- Job: close the top of a machine's base between its side wall and a guide bed, over the electrics, and come off for service.
- Opening: 119 mm wide and 509 mm long. It is bounded by the guide bed, the side cover and the front panel, and open at the rear, where the part slides in.
- Support: ledges along both long sides, 2.5 mm below the surrounding top.
- Earth: mains wiring runs beneath. The outer ledge is the top of the side wall, which is bare aluminium and earthed.
- Threads: M3 in both ledges, in rows 106.5 mm apart, the outer row 6 mm from the side cover. Four to a row at 150 mm pitch, the first 28 mm behind the front edge.
- Load: a hand leaning with 200 N anywhere.
- Tables pass over it, and screws and dust fall on it. Nothing may stand above the surrounding top.
- Volume: 600 a year, two to a machine: the same part lies on its left and on its right.

A flat steel sheet 2.5 mm thick fills the ledge's depth and ends level with its surroundings. For strength I count only a 100 mm wide strip across the 106.5 mm span. The hand gives 200 x 106.5/4 = 5,300 N mm on a section modulus of 104 mm³, so 51 MPa, and the strip sags about 0.2 mm.

It measures 118.5 x 509 mm. The half millimetre lies beside the guide bed, so the sheet slides in from the rear without scraping it.

Eight M3 screws are countersunk. Their seats go 1.7 mm deep and leave 0.8 mm of sheet beneath, and no head stands up to catch a sleeve or a dropped screw.

Laser cutting suits a plain outline at this volume. The small holes are finished in a jig. In place, only the rear edge meets a hand, but whoever takes the sheet off for service holds it by any of them. So all four edges are broken, above and below, before powder coating.

Powder would insulate the sheet from the earthed frame, and a loose mains wire could then make it live. The row that is the outer one on the machine's right is the inner one on its left, and the sheet can't be turned round: its end holes lie 28 mm from the front edge but 31 mm from the rear one. All eight countersinks are therefore masked and stay bare, and on either side the four screws of the outer row earth the sheet through the side wall.

The part in CadQuery (millimetres):

```python
"""Outer deck. The origin lies in its top face, midway across and 253 mm behind the front edge; y runs to the rear."""

import cadquery as cq

CLEAR = {3: 3.4, 4: 4.5, 5: 5.5, 6: 6.6, 8: 9, 10: 11}
SHELL = 2
BASE_HALF = 340
BASE_REAR = 522
INSIDE = BASE_HALF - SHELL
DECK_T, DECK_FRONT, DECK_MARGIN = 2.5, 13, 6
TABLE_X = 159
BIT_Y = 266
BED_W = 60


def countersink(body, m):
    """For ISO 10642 heads."""
    return body.cskHole(CLEAR[m], 2.24 * m, 90)


OUTER_DECK_HALF = (INSIDE - TABLE_X - BED_W - 0.5) / 2


def deck_screws(sheet, half):
    return (
        sheet.faces(">Z")
        .workplane(origin=(0, 0, 0))
        .rarray(2 * (half - DECK_MARGIN), 150, 2, 4)
    )


def deck_sheet(half):
    sheet = cq.Workplane("XY", origin=(0, DECK_FRONT - BIT_Y, -DECK_T)).box(
        2 * half, BASE_REAR - DECK_FRONT, DECK_T, centered=(True, False, False)
    )
    return countersink(deck_screws(sheet, half), 3)


result = deck_sheet(OUTER_DECK_HALF)
```
